This hub carries the code disc of a motor's position sensor and joins it to the shaft. Heights (mm) count rearward from the large end of the shaft's cone.

- Shaft: 1:10 cone, 9 across at 0, ending at 8, with an M4 thread in its end.
- Two bearings, 12 bore and 5 wide, from 0.5 to 5.5 and from 6 to 11; inner rings 14.9 outside. They are bonded and must keep their clearance.
- Glass disc: 16 bore, 1 thick, front face at 13.5. It is centred on its track within 0.003 while turning, then bonded. A 1 thick ring magnet of the same bore lies on it.
- A circuit board starts at 16.1, with a 10 opening for the tools.
- Speed 3000 rpm; only bearing drag to transmit.
- A fitter must get it off the shaft with hand tools.
- 20,000 a year.

Run-out decides everything here. The hub is turned from stainless steel 303, which cuts cleanly and doesn't rust, with taper, journal and bearing shoulder in one clamping.

The bore matches the cone but is 0.002 mm tight, so an M4 screw draws it up the last 0.02 mm. The taper then holds by itself and leaves no play. The journal is 11.98 mm, so the bearings slide on and are bonded without a press fit. But the cured bond passes the taper's grip on: 0.01 mm would widen the inner rings by about 0.005 mm, and a normal bearing of this bore may have only 0.003 mm of clearance. At 0.002 mm the rings widen by 0.001 mm, and the taper still holds far more than the bearings' drag. The bore alone can't ensure this: nothing stops the hub on the cone, so the screw's pull sets the grip. The screw is therefore tightened to only about 0.4 N m.

Warmed by 50 °C, the stainless bore alone would grow about 0.0025 mm more than the shaft's carbon steel, which is more than the grip. But the bonded steel rings hold back nearly half of that, so about 0.0007 mm of grip is left and no play opens. The hub's growth in turn widens the rings by about 0.002 mm. With 0.0004 mm from the remaining grip, that makes about 0.0024 mm, still less than their least clearance of 0.003 mm.

A shoulder of 14.4 mm touches only the inner ring. Above it a 20 mm flange carries the disc. The pilot is 15.6 mm in a 16 mm bore, so the disc can be shifted by 0.2 mm until its track runs true.

The screw's washers lie in a 9.5 mm well, 3 mm deep, and its head stands up into the board's opening. The web below them has an M6 thread. With the M4 screw out, an M6 screw there bears on the shaft's end, 1 mm away, and lifts the hub off.

The model, in build123d:

```python
"""Encoder hub.

z counts rearward, and z = 0 lies 3.5 behind the large end of the shaft's cone.
Z_TAPER, Z_TAIL_END and Z_ENCODER are places on the motor's own axis, which counts forward.
"""

import math
from build123d import *

LEAD_IN = 0.5
TAIL_D = 9
TAIL_TAPER = 1 / 10  # on the diameter; it centres and drives the encoder's hub
Z_TAPER = -92
Z_TAIL_END = -100
Z_ENCODER = -95.5
ENCODER_BEARING = (12, 21, 5, 14.9, 18.4)  # 6801
ENCODER_SHIM = (20.98, 17, 0.5)  # between the outer rings, picked to set the gap between disc and scanning mask within 0.05
BEARING_HEIGHTS = (-3, -3 + ENCODER_BEARING[2] + ENCODER_SHIM[2])
HUB_D = 11.98  # slides into its bearings without a press fit, and is bonded there
HUB_GRIP = 0.002  # as its screw, at 0.4 N m, draws it up the taper; the bond passes half of it on to the bearings' inner rings
HUB_SHOULDER = (14.4, 0.5)
HUB_FLANGE_D = 20
HUB_PILOT_D = 15.6  # the disc floats on it until its track runs true within 0.003 in the bearings, and is then bonded
HUB_WELL = (9.5, 9)  # diameter, floor
JACK_D = 6  # an M6 screw in the hub's floor bears on the shaft's end and lifts the hub off its taper
DISC_T = 1
DISC_AT = 10
COUNT_MAGNET = (22, 1)
HUB_HEIGHTS = (Z_ENCODER - Z_TAPER, DISC_AT + DISC_T + COUNT_MAGNET[1])


def outline(points):
    """A closed sketch through (u, v) or (u, v, corner radius)."""
    with BuildSketch() as sketch:
        Polygon(*[p[:2] for p in points], align=None)
        for u, v, radius in (p for p in points if len(p) == 3):
            fillet(sketch.vertices().sort_by_distance((u, v, 0))[0], radius)
    return sketch.sketch


def section(points):
    """Half of a round shape, through (r, z) or (r, z, corner radius)."""
    return Plane.XZ * outline(points)


def step(d, z_from, z_to, lead=LEAD_IN):
    """One diameter of a shaft, with the lead-in at its start."""
    return [(d / 2 - lead, z_from), (d / 2, z_from + math.copysign(lead, z_to - z_from)), (d / 2, z_to)]


def taper(z, more=0):
    """The point at z on the tail's cone."""
    return (TAIL_D + more - TAIL_TAPER * (Z_TAPER - z)) / 2, z


HUB_SEAT_AT = BEARING_HEIGHTS[1] + ENCODER_BEARING[2]
HUB_FLOOR = Z_ENCODER - Z_TAIL_END + 1
HUB_LOWER_PATH = [
    *step(HUB_D, HUB_HEIGHTS[0], HUB_SEAT_AT, 0.3)[:2], (HUB_D / 2, HUB_SEAT_AT, 0.2), (HUB_SHOULDER[0] / 2, HUB_SEAT_AT),
    (HUB_SHOULDER[0] / 2, HUB_SEAT_AT + HUB_SHOULDER[1], 0.2), (HUB_FLANGE_D / 2, HUB_SEAT_AT + HUB_SHOULDER[1]),
]
HUB_UPPER_PATH = [*step(HUB_PILOT_D, HUB_HEIGHTS[1], DISC_AT, 0.3)[:2], (HUB_PILOT_D / 2, DISC_AT, 0.2), (HUB_FLANGE_D / 2, DISC_AT)]
HUB_BORE_PATH = [
    (TAIL_D / 2 + 0.3, HUB_HEIGHTS[0]), (taper(Z_TAPER - 0.3, -HUB_GRIP)[0], HUB_HEIGHTS[0] + 0.3),
    (taper(Z_ENCODER - HUB_FLOOR, -HUB_GRIP)[0], HUB_FLOOR, 0.2), (JACK_D / 2, HUB_FLOOR),
]

well = [(HUB_WELL[0] / 2, HUB_HEIGHTS[1]), (HUB_WELL[0] / 2, HUB_WELL[1]), (JACK_D / 2, HUB_WELL[1])]
with BuildPart() as hub:
    revolve(section([*HUB_LOWER_PATH, *HUB_UPPER_PATH[::-1], *well, *HUB_BORE_PATH[::-1]]), Axis.Z)

result = hub.part
```
